We need a seal, 1,500 a year, between the top of a robot's tilting wrist housing and its lid, a flat steel plate 3 mm thick. There's a motor inside, and the joint must keep out dust and water to IP67, including after the lid has been off for service.

From the centre of the opening, the housing's milled face is a 164 mm circle cut by two flats 146 mm apart. The opening is a 136 mm circle cut by flats 108 mm apart, parallel to the first. Both have corners of 6 mm radius. Four M5 screws stand on the diagonals, 75 mm from the centre. Oily hands and traces of grease are to be expected.

The joint is flat and lightly loaded, so a sheet gasket does the job. I choose NBR because it stands oil and grease, and cut it on a steel-rule die in one stroke.

The sheet is 1 mm thick and is meant to be squeezed to 0.8 mm, to take up small unevenness in a painted sheet lid. The four screws on the diagonals don't manage that alone. They stand 106 mm apart, and to squeeze all 71 cm² of rubber takes at least 1 MPa, or 7 kN, which bows a 3 mm lid by about 0.4 mm between them: twice the squeeze. With these four alone the rubber is hardly pressed midway, and the joint can't be relied on for IP67. So the gasket has holes for four more M5 screws: one at the middle of each round end, 75 mm from the centre, and one at the middle of each flat side, 63.5 mm from it. No two neighbours are then more than 58 mm apart, and the bow, which goes with the fourth power of that distance, falls to about 0.04 mm. That leaves about 0.16 mm of the 0.2 mm squeeze midway. I ask the designers of the housing and the lid for the same four places: M5 threads 11 mm deep in the milled face, and 5.5 mm holes in the lid.

The gasket covers the whole milled face: 14 mm wide at the round ends and 19 mm along the flats. The eight screw holes are 5.5 mm, and at least 4.25 mm of rubber is left on each side of them. Water that creeps in along a screw therefore still meets a closed band before the opening. The outline follows the lid's, so a fitter can line it up by eye.

CAD program (OpenSCAD, mm):

```openscad
// Tilt gasket.

$fn = 360;

eps = 0.01;

GASKET_T = 1;
CLEAR_5 = 5.5;
TILT_HALF = 76;

function polar(r, angle) = [r * cos(angle), r * sin(angle)];

// Cut from NBR sheet.
module gasket(outside, inside, d, points, thickness = GASKET_T) {
    difference() {
        linear_extrude(thickness)
            tilt_section(outside[0], outside[1]);
        translate([0, 0, -eps])
            linear_extrude(thickness + 2 * eps) {
                tilt_section(inside[0], inside[1]);
                for (p = points)
                    translate(p)
                        circle(d = d);
            }
    }
}

// radius and half width; the screws stand close enough to keep the lid from bowing
TILT_BODY = [82, TILT_HALF - 3];
TILT_ROOM = [68, 54];
TILT_CAP_SCREWS = [
    for (a = [0, 45, 135, 180, 225, 315]) polar(75, a),
    [0, -63.5],
    [0, 63.5]
];

// A circle between two flats.
module tilt_section(r, half, fillet = 6) {
    offset(r = fillet)
        intersection() {
            circle(r - fillet);
            square([4 * r, 2 * (half - fillet)], center = true);
        }
}

gasket(TILT_BODY, TILT_ROOM, CLEAR_5, TILT_CAP_SCREWS);
```
